- The turning foot of a drop-out fuseholder: it carries 100 A and drives the opening.
- Datum: the axis of a 10 mm pivot pin, 80 mm long, which turns with this part. It lies in open pockets in cheeks 62 mm apart.
- Contacts 11 mm wide, 25 mm either side, push forward with 60 N each on a plane 12 mm behind.
- Fixed lips, 14.5 to 19 mm either side, curve at 18.6 mm radius above and behind the pivot. They must hold it down until 110° of swing.
- Fixed lugs, 21 to 31 mm either side, stop the swing at 160°. Their faces lie on a line through the pivot, 10° ahead of straight down.
- The tube's ferrule folds on a 6 mm pin, 8 mm ahead and 37 mm up, between arms 19 mm apart. Unfolded, it butts on this part 10.5 mm ahead of the pivot; its back, then 7 mm ahead of the pin, lands on this part after 60° of folding.
- A sprung catch, the flipper, 17 mm wide, turns on the pivot pin. This part stops it after 70°.
- The link's leader is clamped by an M8 bolt.
- A stick lifts the holder here: 25 mm clear.
- Outdoors; 20,000 a year.

So many working faces round one axis call for a single investment casting. Aluminium bronze takes the wear and silver serves the contacts. Holes are drilled, reamed and tapped in a jig.

The body is 18 mm wide, giving 0.5 mm a side between the ferrule's arms. Below it two legs straddle the catch. The near leg is bored 10.05 mm so the pin slides; the far one, at 9.975 mm, grips it.

The cams spread to 60 mm, 1 mm inside each cheek. Their noses meet the contacts 12.4 mm above the pivot, so 120 N drives the drop with 1.5 N·m. Friction acts at 12 mm, nearly the same lever, so the noses must stay greased. Rounded heels keep the contacts touching early in the swing.

Guard sectors of 18 mm radius span 145° and run under the lips with 0.6 mm to spare. The cams' noses lie under the lips too. Rounded at 3 mm and meeting the contacts at the same height, they would reach 18.36 mm from the pivot: that leaves 0.24 mm, too little between two castings that may each be 0.13 mm out, and the drop could jam. So the noses are rounded at 2 mm and reach 17.97 mm, which leaves 0.63 mm, or 0.37 mm between the worst castings. They keep this shape across the cams' whole width, as the part can shift 1 mm sideways. Horns of 20 mm radius meet the lugs. The lifting eye is 28 mm inside with a 5 mm rim.

The model, in FreeCAD:

```python
"""Trunnion."""

import FreeCAD as App
import Part
from FreeCAD import Vector
from math import cos, radians, sin, tan

BRIDGE_X = 18
PIVOT_X = 139
TUBE_X = 172
FOLD = 60
FLIP = 70
PIVOT_D = 10
TOGGLE_D = 6
TOGGLE = (8, 37)
TOGGLE_BOSS_D = 13
PIVOT_GRIP, PIVOT_SLIP = 0.025, 0.05  # the pin slides through the near leg and is pressed into the far one
EYE, EYE_D, EYE_WALL, WINDOW_X, WINDOW = (-16, 29), 28, 5, -23, (12, 8)
BODY_W = 18
FORK_W = 26
CAMS_W = 60
HUB_R, HORN_R, HORN_ANGLE = 7, 20, 10
CAM = [(-12.1, 13.5, 2), (-10.6, -3.5, 9), (-3.5, -5.8)]  # the nose stays within the guard's radius, to clear the hinge's lips
GUARD_R, GUARD_W, GUARD_ANGLE = 18, 36, 145  # sectors under the hinge's lips keep the pivot seated until the holder hangs open
CABLE_SEAT = (-37, 8)
CABLE_BOLT_D = 8
CABLE_HOLE_L = 19
FORK_R = 9.5
BUTT_X = 10.5
ROOF_Z = 14
FLIPPER_Z = -11
FLIPPER_HUB = 9


def polar(length, angle, start=(0, 0)):
    """The point (x, z) that far from start, the angle counted from +z toward +x."""
    return start[0] + length * sin(radians(angle)), start[1] + length * cos(radians(angle))


def turned(point, angle):
    """A point (x, z) after it has swung that far about the origin."""
    return polar(point[0], angle + 90, polar(point[1], angle))


def rounded(corners, y, width):
    """A plate from corners (x, z) or (x, z, radius), from y on to y + width."""
    points = [Vector(c[0], y, c[1]) for c in corners]
    bends = []
    for i, corner in enumerate(corners):
        point = start = middle = end = points[i]
        if corner[2:]:
            radius = corner[2]
            before = (points[i - 1] - point).normalize()
            after = (points[(i + 1) % len(points)] - point).normalize()
            half = before.getAngle(after) / 2
            start = point + before * (radius / tan(half))
            end = point + after * (radius / tan(half))
            middle = point + (before + after).normalize() * (radius / sin(half) - radius)
        bends.append((start, middle, end))
    edges = []
    for i, (start, middle, end) in enumerate(bends):
        edges.append(Part.makeLine(bends[i - 1][2], start))
        if corners[i][2:]:
            edges.append(Part.Arc(start, middle, end).toShape())
    return Part.Face(Part.Wire(edges)).extrude(Vector(0, width, 0))


def cylinder(radius, centre, y, width):
    """A cylinder about the point (x, z), from y on to y + width."""
    return Part.makeCylinder(radius, abs(width), Vector(centre[0], y, centre[1]), Vector(0, width, 0))


def trunnion_casting():
    seat_x, seat_z = CABLE_SEAT
    side = BODY_W / 2
    butt = polar(TUBE_X - BRIDGE_X - PIVOT_X - TOGGLE[0], 90 - FOLD, TOGGLE)  # where the folded ferrule lands
    anvil = [turned((-FLIPPER_HUB, z), FLIP) for z in (FLIPPER_Z - 1.2, -4.5)]
    body = cylinder(EYE_D / 2 + EYE_WALL, EYE, side, -BODY_W).multiFuse([
        cylinder(TOGGLE_BOSS_D / 2 - 0.3, TOGGLE, side, -BODY_W),
        rounded([EYE, TOGGLE, polar(3, -FOLD, butt), polar(9, -FOLD, butt), polar(EYE_D / 2 + EYE_WALL, 20, EYE)], side, -BODY_W),
        rounded([(seat_x, seat_z + 10, 2), (seat_x, seat_z - 8, 2), (-17, -7, 2), *anvil, (-2, ROOF_Z, 2), (BUTT_X, ROOF_Z, 0.8), (BUTT_X, TOGGLE[1]), EYE], side, -BODY_W),
    ]).removeSplitter()

    # the fork that the flipper turns in
    fork_w = (FORK_W - BODY_W) / 2
    left, right = Vector(-FORK_R, side, 0), Vector(FORK_R, side, 0)
    round_end = Part.Face(Part.Wire([
        Part.Arc(left, Vector(0, side, -FORK_R), right).toShape(),
        Part.makeLine(right, left),
    ])).extrude(Vector(0, fork_w, 0))
    fork = rounded([(-FORK_R, 0), (FORK_R, 0), (FORK_R, 22, 4), (-16, 22), (-16, 9, 4)], side, fork_w)
    fork = fork.fuse(round_end).removeSplitter()

    # hub, contact cam, and the horn that stops the swing
    cams_w = (CAMS_W - BODY_W) / 2
    cams = rounded([(0, 0), polar(HORN_R, HORN_ANGLE), polar(HORN_R, HORN_ANGLE - 15), *CAM], side, cams_w)
    cams = cams.fuse(cylinder(HUB_R, (0, 0), side, cams_w)).removeSplitter()
    cams = cams.makeChamfer(1, [e for e in cams.Edges if e.CenterOfMass.y > CAMS_W / 2 - 0.01])

    # guard
    first, middle, last = [Vector(x, side, z) for x, z in (polar(GUARD_R, -a) for a in (0, GUARD_ANGLE / 2, GUARD_ANGLE))]
    centre = Vector(0, side, 0)
    guard = Part.Face(Part.Wire([
        Part.makeLine(centre, first),
        Part.Arc(first, middle, last).toShape(),
        Part.makeLine(last, centre),
    ])).extrude(Vector(0, (GUARD_W - BODY_W) / 2, 0))

    leg = fork.multiFuse([cams, guard]).removeSplitter()
    trunnion = body.multiFuse([leg, leg.mirror(Vector(0, 0, 0), Vector(0, 1, 0))]).removeSplitter()

    # lifting eye, and the cored pivot bore
    trunnion = trunnion.cut(cylinder(PIVOT_D / 2 - 0.5, (0, 0), -CAMS_W, 2 * CAMS_W))
    trunnion = trunnion.cut(cylinder(EYE_D / 2, EYE, -CAMS_W, 2 * CAMS_W))

    # window for the stick's prong
    r = WINDOW[1] / 2
    x1, x2 = WINDOW_X - WINDOW[0] / 2 + r, WINDOW_X + WINDOW[0] / 2 - r
    z = EYE[1]
    window = Part.Face(Part.Wire([
        Part.makeLine(Vector(x1, -r, z), Vector(x2, -r, z)),
        Part.Arc(Vector(x2, -r, z), Vector(x2 + r, 0, z), Vector(x2, r, z)).toShape(),
        Part.makeLine(Vector(x2, r, z), Vector(x1, r, z)),
        Part.Arc(Vector(x1, r, z), Vector(x1 - r, 0, z), Vector(x1, -r, z)).toShape(),
    ])).extrude(Vector(0, 0, EYE_D))
    return trunnion.cut(window)


trunnion = trunnion_casting()
for centre, d in (((0, 0), PIVOT_D - PIVOT_GRIP), (TOGGLE, TOGGLE_D + 0.2)):
    trunnion = trunnion.cut(cylinder(d / 2, centre, -CAMS_W, 2 * CAMS_W))
trunnion = trunnion.cut(cylinder((PIVOT_D + PIVOT_SLIP) / 2, (0, 0), 0, -CAMS_W))
trunnion = trunnion.cut(Part.makeCylinder(CABLE_BOLT_D / 2, CABLE_HOLE_L, Vector(CABLE_SEAT[0], 0, CABLE_SEAT[1]), Vector(1, 0, 0)))

result = trunnion.removeSplitter()
Part.show(result)
```
